A painted plastic bumper rests on its nest at the shoulders. Each support stands on a level plate 125 mm wide, which has two 9 mm holes for screws from below, 25 mm either side of its middle; the plate's middle is the datum. Above it the skin's inner face is an arc of 457 mm radius, centred 219 mm inboard and 179 mm below the datum. While the bumper is milled, a pad presses it down with 490 N, 30 degrees from plumb and inward, at a point 11 mm outboard and 219 mm up. A locating block 40 mm wide hangs on the support's front face; it has two M8 threads in its back, on the centre line, 90 and 120 mm up. Four supports a year.

What touches the bumper should not mark it, so I choose acetal, milled from 50 mm plate with its top cut to the 457 mm arc. The support is 110 mm wide, inside the plate's 125, and between 186 and 247 mm high.

The pressing force leans inboard, and its line meets the foot's level 116 mm from the middle, outside the foot. It therefore tips the support about the inner edge with 424 N x 61 mm = 26 N m. Two M8 screws from below, at ±25 mm, hold it; the outer one carries about 280 N, in a thread 24 mm deep.

Two 9 mm holes run right through at 90 and 120 mm for the locating block. Its screws enter from the rear and pull on the block's threads, so none are needed here.

The model, in CadQuery:

```python
"""Shoulder support, drawn lying down: x = 0 and y = 0 are the brief's datum, x runs outboard, y is up, and z runs through the thickness."""

import math
import cadquery as cq

PITCH = {4: 0.7, 5: 0.8, 6: 1, 8: 1.25, 10: 1.5, 12: 1.75, 16: 2, 20: 2.5}
CLEAR = {4: 4.5, 5: 5.5, 6: 6.6, 8: 9, 10: 11, 12: 13.5, 16: 17}
BASE_TOP = 200
GUIDES = {20: (20, 17.5, 9.5, 8.5, 5, 30, 44, 77.5, 36, 32), 25: (23, 22, 11, 9, 6, 40, 48, 84, 35, 35)}
CROWN_Z, ARCH, SKIN = 940, [(1500, 21), (460, 78), (2000, 82)], 3
RAIL_PAD = (50, 10)
CARRIAGE_Z = BASE_TOP + RAIL_PAD[1] + GUIDES[25][5]
CARRIAGE_T = 20
DECK = CARRIAGE_Z + CARRIAGE_T
PLATE_T = 15
SUPPORT_SCREWS = (-25, 25)
SHOULDER_X = 592
STAND_H = 305
SUPPORT_T = 50
SHOULDER_SUPPORT_Z = DECK + STAND_H + PLATE_T
LOCATOR_Z = 700
LOCATOR_SCREWS = (10, -20)


def sin(angle):
    return math.sin(math.radians(angle))


def cos(angle):
    return math.cos(math.radians(angle))


def under_skin(x):
    """Height of the inside of the bumper above the support's foot, on the arch's shoulder arc."""
    (crown_r, end), (radius, _) = ARCH[:2]
    centre_x = (crown_r - radius) * sin(end) - SHOULDER_X
    centre_y = CROWN_Z - crown_r + (crown_r - radius) * cos(end) - SHOULDER_SUPPORT_Z
    return centre_y + math.sqrt((radius - SKIN) ** 2 - (x - centre_x) ** 2)


def tap(body, plane, spots, d, depth):
    """Blind threads; the core drill runs on for three pitches."""
    pitch = PITCH[d]
    body = body.copyWorkplane(plane).pushPoints(spots).hole(d, depth)
    return body.copyWorkplane(plane).pushPoints(spots).hole(round(d - pitch + 0.01, 1), depth + 3 * pitch)


support = (
    cq.Workplane("XY")
    .moveTo(-55, 0)
    .lineTo(55, 0)
    .lineTo(55, under_skin(55))
    .threePointArc((0, under_skin(0)), (-55, under_skin(-55)))
    .close()
    .extrude(SUPPORT_T)
)
support = (
    support.copyWorkplane(cq.Workplane("XY", origin=(0, 0, SUPPORT_T)))
    .pushPoints([(0, LOCATOR_Z - SHOULDER_SUPPORT_Z + y) for y in LOCATOR_SCREWS])
    .hole(CLEAR[8])
)
foot = cq.Workplane("XZ", origin=(0, 0, SUPPORT_T / 2))
result = tap(support, foot, [(x, 0) for x in SUPPORT_SCREWS], 8, 24)
```
